A robot hand's thumb swings about an upright axis beside the palm, and this is the fixed bearing block. Datum: that axis, heights h from the wrist.

It bolts to a flat plate 16.8 mm behind the axis, with two M2.5 screws from behind at x = ±3, h = 31.5. An 8 mm journal runs in two flanged bushes, 10 outside and 3 long, flanges 0.6 thick. Their flanges bear at h = 25.6 and 37.4. Below, the journal's pulley turns at h = 23.5, 14 mm over its rim. Two tendon sheaths, 1.5 mm, must end at that height, on the +x side, and push with up to 223 N each.

Above, the thumb's hub starts at h = 38.05. Opposite the thumb, a horn 3 wide and 1.5 high reaches to radius 9.3. The thumb swings 12 to 132 degrees from -x toward the front; stop it one degree outside. The drive gives 1.04 N m. A 10 N load acts 100 mm above the screws. The palm cover rests in front, 6.6 from the axis. 120 a year.

The bushes set the height, 11.8 mm, and a 10 mm bore straight through keeps both in line. The body round it is 6.6 in radius, leaving 1.6 mm of wall, and runs back as a solid foot 13.2 wide to the plate.

The 10 N load tilts that foot with 1 N m. About its edge, 5.9 mm from the screws, each M2.5 takes 1 / (2 x 0.0059) = 85 N, which is little. Threads are 6.5 deep and stay clear of the bore.

Two posts rise 2.15 mm above the top, between radii 7 and 9.3, and catch the horn at 11 and 133 degrees; the hit is about 1.04 / 0.0082 = 130 N. They run down the whole body as ribs.

An arm at the bottom reaches past the pulley and drops to its height. It holds both sheaths, 5.1 either side of the axis, in seats 2.5 deep. All of it is one milled piece of 7075.

CAD program (FreeCAD, mm):

```python
"""Thumb housing. About the opposition axis; z is the height h."""

import math
import FreeCAD as App
import Part
from FreeCAD import Vector

THUMB_Y = 9
THUMB_H = 56
OPPOSITION = (40, 12, 132)
LEAD = 0.3
TENDON_HOLE = 1.05
SHEATH_SEAT = 1.6
SEAT_DEPTH = 2.5
SPINDLE_SEAT = 10
SPINDLE_FLANGE_T = 0.6
END_PLAY = 0.05
HOUSING_H, HOUSING_R = (25.6, 37.4), 6.6
HOUSING_LUG, HOUSING_SEAT, HOUSING_SCREWS = (7.8, 11.8), 5.1, [(-3, 31.5), (3, 31.5)]
SPINDLE_H = 23.5
HUB_Y = (HOUSING_H[1] + SPINDLE_FLANGE_T + END_PLAY - THUMB_H, -8.5)
HORN_W, HORN_T, HORN_R, HORN_PLAY = 3, 1.5, (7, 9.3), 0.14  # a horn on the hub meets a post of the housing a degree past each end of the opposition
PLATE_Y = (-10.8, -7.8)
X, Y, Z = Vector(1, 0, 0), Vector(0, 1, 0), Vector(0, 0, 1)
SIDES = (-1, 1)


def turned(angle, u, v):
    """A point given along and across a horn that stands at an angle of the opposition."""
    return App.Rotation(Z, -angle).multVec(Vector(u, v, 0))


def arc(center, start, end):
    """The shorter arc about a center."""
    middle = (start + end) * 0.5 - center
    middle.normalize()
    return Part.Arc(start, center + middle * (start - center).Length, end).toShape()


def block(x, y, z):
    return Part.makeBox(x[1] - x[0], y[1] - y[0], z[1] - z[0], Vector(x[0], y[0], z[0]))


def hole(part, at, along, d, depth, lead=0):
    """A hole from a point on a face, with a 45 degree lead-in or countersink."""
    part = part.cut(Part.makeCylinder(d / 2, depth, at, along))
    if lead:
        part = part.cut(Part.makeCone(d / 2 + lead, d / 2, lead, at, along))
    return part


def sheath_stop(part, at, along, seat, length):
    """A seat for a sheath's coil, and the way of its tendon beyond."""
    # The sheath's liner runs on through that way as its bush; it isn't drawn
    part = hole(part, at, along, SHEATH_SEAT, seat)
    return hole(part, at, along, TENDON_HOLE, length)


def stop_posts(span, z, height):
    """Both posts that the hub's horn meets, over a span of radii."""
    posts = []
    for angle, side in zip(OPPOSITION[1:], (1, -1)):
        near = side * (HORN_W / 2 + HORN_PLAY)
        far = near + side * HORN_W
        corners = [turned(angle, u, v) for u, v in
                   ((span[0], near), (span[1], near), (span[1], far), (span[0], far))]
        face = Part.Face(Part.makePolygon(corners + corners[:1]))
        face.translate(Z * z)
        posts.append(face.extrude(Z * height))
    return posts


def outline(foot, radius):
    """The housing's section, its inside corners rounded as a cutter leaves them."""
    first, second = OPPOSITION[1:]
    near = HORN_W / 2 + HORN_PLAY
    far = near + HORN_W
    tip = HORN_R[1]
    reach = HOUSING_R + radius
    on_round = HOUSING_R / reach

    # Centers of the roundings, counterclockwise from the right side
    a = math.radians(first)
    u = (reach - (near - radius) * math.sin(a)) / math.cos(a)
    c1 = turned(first, u, near - radius)
    along = math.sqrt(reach**2 - (far + radius)**2)
    c2 = turned(first, along, far + radius)
    c3 = turned(second, along, -far - radius)
    # The last one runs out at the corner of its post
    corner = turned(second, tip, -near)
    c4 = Vector(-reach, corner.y - math.sqrt(radius**2 - (corner.x + reach)**2), 0)

    right = Vector(HOUSING_R, c1.y, 0)
    left = Vector(-HOUSING_R, c4.y, 0)
    top = Vector(0, HOUSING_R, 0)
    post_1 = [turned(first, u, near), turned(first, tip, near),
              turned(first, tip, far), turned(first, along, far)]
    post_2 = [turned(second, along, -far), turned(second, tip, -far), corner]
    base = [left, Vector(-HOUSING_R, foot, 0), Vector(HOUSING_R, foot, 0), right]

    edges = [arc(c1, right, post_1[0])]
    edges += Part.makePolygon(post_1).Edges
    edges += [
        arc(c2, post_1[-1], c2 * on_round),
        arc(Vector(), c2 * on_round, top),
        arc(Vector(), top, c3 * on_round),
        arc(c3, c3 * on_round, post_2[0]),
    ]
    edges += Part.makePolygon(post_2).Edges
    edges.append(arc(c4, corner, left))
    edges += Part.makePolygon(base).Edges
    return Part.Face(Part.Wire(edges))


low, high = HOUSING_H
foot = PLATE_Y[1] - THUMB_Y

section = outline(foot, 1.6)
section.translate(Z * low)
housing = section.extrude(Z * (high - low))
housing = housing.multiFuse(
    stop_posts(HORN_R, high, THUMB_H + HUB_Y[0] + HORN_T - high)
    + [
        block((0, HOUSING_LUG[1]), (-HOUSING_R, HOUSING_R), (low, low + 3.5)),
        block(HOUSING_LUG, (-HOUSING_R, HOUSING_R), (SPINDLE_H - 1.7, low)),
    ]
).removeSplitter()

housing = hole(housing, Vector(0, 0, high), -Z, SPINDLE_SEAT, high - low, LEAD)
housing = housing.cut(Part.makeCone(SPINDLE_SEAT / 2 + LEAD, SPINDLE_SEAT / 2, LEAD, Vector(0, 0, low), Z))
for x, h in HOUSING_SCREWS:
    housing = hole(housing, Vector(x, foot, h), Y, 2.5, 6.5)
for side in SIDES:
    housing = sheath_stop(housing, Vector(HOUSING_LUG[1], side * HOUSING_SEAT, SPINDLE_H), -X, SEAT_DEPTH, HOUSING_LUG[1] - HOUSING_LUG[0])

result = housing.removeSplitter()
Part.show(result)
```
